Please design the piece that holds a 28 mm pusher motor in its nylon nacelle. Datum: the centre of the motor's face, distances measured forward.

The motor has four M3 threads, 5 mm deep, on a cross 16 mm high and 19 mm wide. The nacelle offers a round seat of 30.3 mm with three lands, each 8 mm wide: one at the top and two 45° below the horizontal. A shoulder at 16 mm takes the thrust. M3 x 8 screws come in radially through the two lower lands at 4 and 12 mm, their heads bearing 18.3 mm from the axis.

Cooling air for 40 W of loss and three 2.2 mm motor leads must get past. The motor gives up to 0.19 N m and about 10 N. Each aircraft has two motors, so make 60 a year.

The piece sits between a warm motor and nylon and needs good threads close to thin walls, so it is milled from aluminium 6061-T6. All its outlines are cut from the front; the radial threads follow in a jig.

It is a disc 30 mm across and 16 mm thick, which fills the seat from the motor's face to the shoulder. This depth gives room for two rows of screws 8 mm apart. They pull the disc onto the lower lands in two planes, so it cannot tilt. Each screw has 8 − (18.3 − 15) = 4.7 mm of thread in the metal. M3 x 20 screws pass through to the motor and engage by 4 mm.

Three scallops of 7 mm radius open 190 mm² for air and leads. They lie between the lands, so the disc keeps its full rim at all three. The screws draw it onto the lower two, which leaves about 0.3 mm of play at the top one. The thinnest wall, between a scallop and a motor screw, is 1.2 mm. An 8 mm bore runs through the centre.

CAD program (OpenSCAD, mm):

```openscad
// Motor mount. The firewall. The origin is the centre of the motor's face, x runs up and z aft, so distances forward are negative z. It has the motor's bolt cross, three scallops for air and leads, four radial M3 threads in two planes.

$fn = 96;
eps = 0.01;

MOUNT_D = 30;
MOUNT_THICK = 16;
MOUNT_BORE = 8;
MOUNT_SCALLOP = 7;
MOUNT_SCALLOPS = [[14, 45], [18.5, 180], [14, 315]];  // ways for the air: radius, and centres as radius and angle from the top
MOUNT_CHAMFER = 0.3;
MOUNT_SCREWS = [4, 12];
MOUNT_THREAD = 7;
MOTOR_HOLES = [[8, 0], [-8, 0], [0, 9.5], [0, -9.5]];  // the 16 x 19 cross of 28 mm motors, M3
MOUNT_SCREW_WAYS = [135, 225];


// disc below z = 0, its forward edge chamfered
module body() {
    r = MOUNT_D / 2;
    rotate_extrude()
        polygon([
            [0, -MOUNT_THICK],
            [r - MOUNT_CHAMFER, -MOUNT_THICK],
            [r, -MOUNT_THICK + MOUNT_CHAMFER],
            [r, 0],
            [0, 0]
        ]);
}

// cutter that flares at the forward face to chamfer the scallop's edge
module scallop() {
    rotate_extrude()
        polygon([
            [0, -MOUNT_THICK - eps],
            [MOUNT_SCALLOP + MOUNT_CHAMFER + eps, -MOUNT_THICK - eps],
            [MOUNT_SCALLOP, -MOUNT_THICK + MOUNT_CHAMFER],
            [MOUNT_SCALLOP, eps],
            [0, eps]
        ]);
}

module hole(r) {
    translate([0, 0, -MOUNT_THICK - 1])
        cylinder(r = r, h = MOUNT_THICK + 2);
}

// radial thread along x, with its core running on into the bore
module screw() {
    translate([MOUNT_D / 2 - MOUNT_THREAD, 0, 0])
        rotate([0, 90, 0])
            cylinder(d = 3, h = MOUNT_THREAD + 1);
    translate([2, 0, 0])
        rotate([0, 90, 0])
            cylinder(d = 2.5, h = MOUNT_D / 2 - 2);
}

difference() {
    body();
    for (s = MOUNT_SCALLOPS)
        rotate([0, 0, s[1]])
            translate([s[0], 0, 0])
                scallop();
    hole(MOUNT_BORE / 2);
    for (p = MOTOR_HOLES)
        translate(p)
            hole(1.7);
    for (way = MOUNT_SCREW_WAYS, deep = MOUNT_SCREWS)
        rotate([0, 0, way])
            translate([0, 0, -deep])
                screw();
}
```
